A floor robot's main roller needs a core that holds its sweeping strips. One per robot, 100,000 a year.

Datum: the roller's axis and the middle of its length. Six straight strips stand out radially at equal angles, three of rubber and three with bristles. Each is 2 mm thick and 153 mm long, starts 8.5 mm from the axis and stays in for good; their tips sweep a circle of about 38 mm. An end cap is glued into each end by a round peg 12.9 mm across, and one of them brings the torque. The caps' flanges bear on the ends, 76.5 mm either side of the middle.

The roller turns at 1,200 rpm with 0.06 N m, or 0.35 when a rug jams it. Hair winds round it, and owners pull or cut it off.

A constant section 153 mm long suits an extruded profile: the die makes all six slots at once, and a saw does the rest. A moulding would need a long core and draft, so the slots would grip unevenly. PVC extrudes accurately and glues well.

The tube is 21 mm outside and 13 mm inside. Each slot is 2.1 mm wide, so a 2 mm strip slides in from the end with room for glue, and 2 mm deep, down to the strip's root at 8.5 mm. That leaves 2 mm of wall under every slot.

Strength is no issue. Counting only the ring below the slots, 17 mm by 13, a jam of 0.35 N m gives 350 x 8.5/5,400 = 0.6 MPa of shear. The 13 mm bore takes the caps' pegs directly, so the ends need no machining.

The model, in FreeCAD:

```python
"""Roller tube."""

import FreeCAD as App
import Part
from FreeCAD import Vector

WALL = 2  # flange of each end cap
ROLLER_L = 157
ROLLER_TUBE, BLADE_T, BLADE_ROOT = (21, 13), 2, 8.5

TUBE_L = ROLLER_L - 2 * WALL

outer, inner = ROLLER_TUBE
base = Vector(0, 0, -TUBE_L / 2)
tube = Part.makeCylinder(outer / 2, TUBE_L, base)
bore = Part.makeCylinder(inner / 2, TUBE_L + 2, base - Vector(0, 0, 1))

# blade slots, open at both ends
slot_w = BLADE_T + 0.1
slot = Part.makeBox(4, slot_w, TUBE_L + 2, Vector(BLADE_ROOT, -slot_w / 2, -TUBE_L / 2 - 1))
slots = [slot.rotated(Vector(0, 0, 0), Vector(0, 0, 1), 60 * i) for i in range(6)]

result = tube.cut([bore] + slots)
Part.show(result)
```
